- The nose on which a disposable 200 microlitre pipette tip is pushed; air passes through it.
- Tip socket: fits a taper of 4.75 mm at the end, growing 0.07 mm per mm over 10 mm. Once seated, the tip's rim lies 15 mm below the cylinder block and 7 mm above the cone's end.
- Cylinder block, the datum: M5 port with a 5.6 mm counterbore, 1.5 mm deep, for a 3.9 x 1 O-ring. The ports are 9 mm apart in a row.
- Ejector around the cone: an 8 mm wide slot down to 7 mm below the block, then 6.1 mm holes down to 14.3 mm. It slides 5 mm down.
- Load: 10 N push at each pickup.
- Must be airtight at both ends, with little air inside, and replaceable with a hand tool from below.
- Wiped with 70% ethanol.
- 2400 a year, sixteen per machine.

This is a round part with a precise taper, so it is turned, in 6061, and anodised against ethanol and wear from the tips.

The taper follows the socket: 4.78 mm just behind a short lead-in and 5.45 mm at 10 mm. A groove, 3.4 mm across and 1.3 mm wide, interrupts it for a 3.3 x 1 O-ring. The ring stands slightly proud of the taper and seals even if a tip seats a little crooked.

The collar rests on the block 22 mm above the cone's end. Below its 7 mm rim I mill a hexagon, 6 mm across flats and 4 mm high. It hides in the ejector's slot; once the ejector is off, a socket spanner reaches it from below. Above the collar, a plain 4 mm neck leaves room for the port's O-ring, and an M5 thread follows.

The 1.6 mm bore holds about 56 microlitres of air over the full 28 mm. It leaves a 0.9 mm wall at the groove, where 10 N makes only 1.4 MPa.

CAD program (build123d, mm):

```python
"""Tip cone, upright: z = 0 is its lower end, and the cylinder block's underside lies at z = CONE_L."""

from build123d import *

CUT = Mode.SUBTRACT
CONE_L = 22
CONE_BORE = 1.6


def turned(profile):
    with BuildPart() as p:
        with BuildSketch(Plane.XZ):
            Polygon(*profile, align=None)
        revolve()
    return p.part


CONE = [(0, 0), (2.2, 0), (2.39, 0.3), (2.53, 4.4), (1.7, 4.4), (1.7, 5.7), (2.575, 5.7), (2.725, 10), (2.725, 16), (3.5, 16), (3.5, CONE_L),
        (2, CONE_L), (2, CONE_L + 1.6), (2.5, CONE_L + 1.6), (2.5, CONE_L + 5.5), (2, CONE_L + 6), (0, CONE_L + 6)]
CONE_FLATS, CONE_FLATS_TOP = 6, CONE_L - 2

with BuildPart() as p:
    add(turned(CONE))
    with BuildSketch():
        Circle(4)
        RegularPolygon(CONE_FLATS / 2, 6, major_radius=False, mode=CUT)
    extrude(amount=CONE_FLATS_TOP, mode=CUT)
    Hole(CONE_BORE / 2)

result = p.part
```
